Three motor leads leave a cast end cap through a notch in its side. This piece fills the notch and keeps the leads off the metal. Take z = 0 at the stator face that closes the notch, and the cap's side as 21 mm from the motor's axis.

- Notch: 9.8 long, 7.6 wide at the side face where z = 0, widening inward at 25° a side; its sides also close in by 3° along z.
- The cap slides over the piece along z, after the piece has been threaded up the leads.
- Leads: 1.7 across. One lies at z = 4.75 on the centre line, two at z = 7.45, 0.9 either side of it.
- Inside, an insulator of 18.8 mm radius stands about the motor's axis.
- Pull on the leads is taken elsewhere.
- Keep out wires and solids of 1 mm and over, to IP40. Needed: 5,000 a year.

The notch already offers a dovetail, so the piece needs no screw or glue. Its neck follows the 25° flanks with 0.15 play a side and can't be pulled outward once the cap is on. The neck's sides lean 3° like the notch, and a 0.5 chamfer at the far end leads the cap on.

I mould it in PA6, tough enough for thin edges. Outside, a frame 10.5 × 9 stands 1 proud. It overlaps the notch by 0.7 or more at the end and on both sides, and so hides the gap.

The neck goes 2 mm in, to 19 from the axis, clear of the insulator. A window 7.5 × 4.6 opens outward, but a 0.9 wall closes its back. Only a 1.8 hole and a 3.6 × 1.8 slot pass through that wall, so each lead has 0.1 of play and little dust gets by. The widest gap, beside the pair in the slot, is under 0.6, so IP40's 1 mm wire stays out.

The model, in FreeCAD:

```python
"""Grommet."""

import math
import FreeCAD as App
import Part
from FreeCAD import Vector

FRAME = 42
CAP_DRAFT = 1
SHUT_OFF = 3  # the lean of edges along which a mould's halves shut on each other
REAR_GUARD_H = 5.6  # from the stator to a circuit board in the motor, which the leads are soldered to
DRAFT = 0.6  # of slender moulded walls
BOARD_T = 1
SHELL_DRAFT = 1
GROMMET_L, GROMMET_W, GROMMET_PROUD = 10.5, 9, 1
WINDOW_L, WINDOW_W, WINDOW_Z = 7.5, 4.6, 1.2
NOTCH_L, NOTCH_W, NECK_DEPTH, DOVETAIL, GROMMET_PLAY = 9.8, 7.6, 2, 25, 0.15
WINDOW_BACK, LEAD_HOLE, NECK_EDGE = 0.9, 1.8, 0.5  # a wall shuts the window's back round the leads
LEAD_D = 1.7
LEAD_PAIR = LEAD_HOLE / 2  # two of the leads lie side by side
LEAD_FRONT, LEAD_BACK = REAR_GUARD_H - LEAD_D / 2, REAR_GUARD_H + BOARD_T + LEAD_D / 2  # from the stator, on that board's two sides


def tan(degrees):
    return math.tan(math.radians(degrees))


def oblong(x0, x1, y0, y1, z):
    return Part.makePolygon([Vector(x0, y0, z), Vector(x1, y0, z), Vector(x1, y1, z), Vector(x0, y1, z), Vector(x0, y0, z)])


def dovetail(play, outer, inner, z):
    """Plan of the grommet's neck at height z, which widens toward the inside of the cap."""
    lean = z * tan(SHUT_OFF) / math.cos(math.radians(DOVETAIL))
    half = lambda x: NOTCH_W / 2 - play + (x + FRAME / 2) * tan(DOVETAIL) - lean
    outer += z * tan(CAP_DRAFT)
    inner -= z * tan(CAP_DRAFT)
    return Part.makePolygon([
        Vector(outer, -half(outer), z),
        Vector(inner, -half(inner), z),
        Vector(inner, half(inner), z),
        Vector(outer, half(outer), z),
        Vector(outer, -half(outer), z),
    ])


def window_outline(x, inset):
    """The window's rounded rectangle at x, drawn in by inset."""
    r = 0.4 - inset
    d = r * math.sqrt(0.5)
    y = WINDOW_W / 2 - 0.4
    z0, z1 = WINDOW_Z + 0.4, WINDOW_Z + WINDOW_L - 0.4
    curves = [
        Part.LineSegment(Vector(x, -y, z0 - r), Vector(x, y, z0 - r)),
        Part.Arc(Vector(x, y, z0 - r), Vector(x, y + d, z0 - d), Vector(x, y + r, z0)),
        Part.LineSegment(Vector(x, y + r, z0), Vector(x, y + r, z1)),
        Part.Arc(Vector(x, y + r, z1), Vector(x, y + d, z1 + d), Vector(x, y, z1 + r)),
        Part.LineSegment(Vector(x, y, z1 + r), Vector(x, -y, z1 + r)),
        Part.Arc(Vector(x, -y, z1 + r), Vector(x, -y - d, z1 + d), Vector(x, -y - r, z1)),
        Part.LineSegment(Vector(x, -y - r, z1), Vector(x, -y - r, z0)),
        Part.Arc(Vector(x, -y - r, z0), Vector(x, -y - d, z0 - d), Vector(x, -y, z0 - r)),
    ]
    return Part.Wire([curve.toShape() for curve in curves])


def grommet_window():
    """It opens outward, and only the leads' holes pass its back wall; z = 0 is the grommet's side against the stack."""
    x = -FRAME / 2 - GROMMET_PROUD
    depth = GROMMET_PROUD + NECK_DEPTH - WINDOW_BACK
    window = Part.makeLoft([window_outline(x, 0), window_outline(x + depth, depth * tan(SHELL_DRAFT))], True, True)

    through = GROMMET_PROUD + NECK_DEPTH
    r = LEAD_HOLE / 2
    lead = Part.makeCylinder(r, through, Vector(x, 0, LEAD_FRONT), Vector(1, 0, 0))
    low, high = LEAD_BACK - r, LEAD_BACK + r
    slot = Part.Wire([curve.toShape() for curve in (
        Part.LineSegment(Vector(x, -LEAD_PAIR, low), Vector(x, LEAD_PAIR, low)),
        Part.Arc(Vector(x, LEAD_PAIR, low), Vector(x, LEAD_PAIR + r, LEAD_BACK), Vector(x, LEAD_PAIR, high)),
        Part.LineSegment(Vector(x, LEAD_PAIR, high), Vector(x, -LEAD_PAIR, high)),
        Part.Arc(Vector(x, -LEAD_PAIR, high), Vector(x, -LEAD_PAIR - r, LEAD_BACK), Vector(x, -LEAD_PAIR, low)),
    )])
    leads = Part.Face(slot).extrude(Vector(through, 0, 0))
    return window.multiFuse([lead, leads])


neck_l = NOTCH_L - GROMMET_PLAY
neck = Part.makeLoft([dovetail(GROMMET_PLAY, -FRAME / 2 - 0.5, NECK_DEPTH - FRAME / 2, z) for z in (0, neck_l)], True, True)
neck_edges = [e for e in neck.Edges if e.CenterOfMass.z > neck_l - 0.01 and abs(e.CenterOfMass.y) > 1]
neck = neck.makeChamfer(NECK_EDGE, neck_edges)  # it leads the cap's notch on

inset = GROMMET_L * tan(DRAFT)
flange = Part.makeLoft([
    oblong(-FRAME / 2 - GROMMET_PROUD, -FRAME / 2, -GROMMET_W / 2, GROMMET_W / 2, 0),
    oblong(-FRAME / 2 - GROMMET_PROUD + inset, -FRAME / 2 - inset, -GROMMET_W / 2 + inset, GROMMET_W / 2 - inset, GROMMET_L),
], True, True)

grommet = neck.fuse(flange).removeSplitter()
grommet = grommet.cut(grommet_window()).removeSplitter()

result = grommet
Part.show(result)
```
